- Joins the two hips of a 57.5 kg running robot to its waist. Eight a year.
- Datum: middle of the hip pitch axis; x forward, y left, z up.
- Waist drive: upright axis at x = -18, shoulder at z = 132, nose 77 x 10 upward, eight M5 on 90, one 4 mm dowel. Its body, 100 across, hangs 69 down. Its plug comes in from the rear at about z = 64. An 8 mm stop pin stands 46 ahead of its axis.
- The torso turns above z = 143.
- Hip plates at y = 71 and -71: six M5 each at x = ±74.5, z = 66, 99 and 132; two 4 mm dowels at x = ±75, z = 82. Two upright ribs on each plate reach 16 in between the walls, from 58.5 to 68.5 either side of x = 0 and from z = 21 to 109.
- Hip drives, 120 across, lie on the pitch axis between the plates.
- Inertial unit on the rear face, x = -81, z = 124: two M4, 40 apart. Cable clips take M3.
- Loads: 200 N m sideways at either hip plate, 120 N m at the waist.

Two hip drives fill the space below and the waist drive hangs in the middle, so what remains is a bridge: a 10 mm top on two walls, open underneath. At eight a year I mill it from one block of 7075-T6. That also puts the waist seat and both end faces on one piece, with no joints to slip.

The hip plates pull on the wall ends. With 200 N m tipping about the top edge, the lowest pair of screws takes about 1 kN each, which an M5 in a 13 mm deep hole carries. The walls are therefore 12 mm thick at the ends. Between the screws they shrink to 6 mm.

A gap of 104 x 30 mm at the foot of the rear wall lets the waist plug in, and the front wall has the same. The top's thickness matches the drive's nose. Ahead of the drive it is cut out, leaving a ring of 58 mm radius.

The part in CadQuery (millimetres):

```python
"""Pelvis."""

import math
import cadquery as cq

WAIST_X = -18
TAP_SPARE = 4  # pitches of hole beyond a screw's tip
PIN_PLAY = 0.03
PRESS = 0.02
DOWEL = 4
DOWEL_SUNK = 6
DOWEL_TIGHT, DOWEL_SLIP = DOWEL - PRESS, DOWEL + PIN_PLAY

LARGE_LENGTH = 69
NOSE, NOSE_H = 77, 10
BOLTS, BOLT_CIRCLE, GRIP = 8, 90, 5
BOLT, PITCH, CLEAR, COUNTERBORE = 5, 0.8, 5.5, 9.2
STOP_PIN, STOP_CIRCLE = 8, 92

PELVIS_X, PELVIS_WALL, PELVIS_Y, PELVIS_BOTTOM, WAIST_Z = 81, 12, LARGE_LENGTH + 2, 56, 132
PELVIS_TOP = WAIST_Z + NOSE_H
PELVIS_SCREWS = [(x, z) for x in (-74.5, 74.5) for z in (66, 99, 132)]
PELVIS_DOWELS = [(-75, 82), (75, 82)]
IMU = (30, 30, 12)
UNIT_EAR = 10
IMU_HOLES = IMU[0] + UNIT_EAR
CLIP_REACH = 10

bottom = cq.Workplane("XY", origin=(0, 0, PELVIS_BOTTOM))
low = (True, True, False)
inside_h = WAIST_Z - PELVIS_BOTTOM

part = (
    bottom.box(2 * PELVIS_X, 2 * PELVIS_Y, PELVIS_TOP - PELVIS_BOTTOM, centered=low)
    .cut(bottom.box(2 * (PELVIS_X - PELVIS_WALL), 2 * PELVIS_Y, inside_h, centered=low))
    # the way for the waist drive's plug
    .cut(bottom.box(2 * PELVIS_X, 104, 30, centered=low))
    # the walls are thinner between their screws
    .cut(bottom.box(2 * PELVIS_X - PELVIS_WALL, 112, inside_h, centered=low).edges("|Z").fillet(10))
)

# the opening beside the waist drive: corners of radius 10, and a hollow of radius 58 round the waist
way = math.atan2(-46, WAIST_X - 34) + math.asin((58 + 10) / math.hypot(WAIST_X - 34, 46))
out_x, out_y = math.sin(way), -math.cos(way)
corner_x, corner_y = 34 + 10 * out_x, 46 + 10 * out_y
hollow_x, hollow_y = WAIST_X - 58 * out_x, -58 * out_y
diagonal = 10 * math.sqrt(0.5)
opening = (
    cq.Workplane("XY", origin=(0, 0, WAIST_Z))
    .moveTo(34, -56)
    .lineTo(57, -56)
    .threePointArc((57 + diagonal, -46 - diagonal), (67, -46))
    .lineTo(67, 46)
    .threePointArc((57 + diagonal, 46 + diagonal), (57, 56))
    .lineTo(34, 56)
    .threePointArc((24, 46), (corner_x, corner_y))
    .lineTo(hollow_x, hollow_y)
    .threePointArc((WAIST_X + 58, 0), (hollow_x, -hollow_y))
    .lineTo(corner_x, -corner_y)
    .threePointArc((24, -46), (34, -56))
    .close()
    .extrude(NOSE_H)
)
part = part.cut(opening)

# the waist drive's nose, case screws and dowel, and the stop pin
part = (
    part.copyWorkplane(cq.Workplane("XY", origin=(WAIST_X, 0, PELVIS_TOP)))
    .pushPoints([(0, 0)])
    .hole(NOSE, NOSE_H)
    .polarArray(BOLT_CIRCLE / 2, 180 / BOLTS, 360, BOLTS)
    .cboreHole(CLEAR, COUNTERBORE, NOSE_H - GRIP, NOSE_H)
    .pushPoints([(-BOLT_CIRCLE / 2, 0)])
    .hole(DOWEL_SLIP, NOSE_H)
    .pushPoints([(STOP_CIRCLE / 2, 0)])
    .hole(STOP_PIN - PRESS, NOSE_H)
)

# the screws and dowels in both ends
screw_depth = math.ceil(9 + TAP_SPARE * PITCH)
for way in (1, -1):
    end = cq.Workplane("XZ", origin=(0, way * PELVIS_Y, 0))
    part = part.cut(end.pushPoints(PELVIS_SCREWS).circle(BOLT / 2).extrude(way * screw_depth))
    part = part.cut(end.pushPoints(PELVIS_DOWELS).circle(DOWEL_TIGHT / 2).extrude(way * (DOWEL_SUNK + 1)))

# the cable clips and the IMU
back = cq.Workplane("YZ", origin=(-PELVIS_X, 0, 0))
clips = [(46, 106), (-46, 106), (CLIP_REACH, 94)]
part = part.cut(back.pushPoints(clips).circle(3 / 2).extrude(PELVIS_WALL / 2))
imu_spots = [(-IMU_HOLES / 2, 124), (IMU_HOLES / 2, 124)]
part = part.cut(back.pushPoints(imu_spots).circle(4 / 2).extrude(PELVIS_WALL / 2))

result = part
```
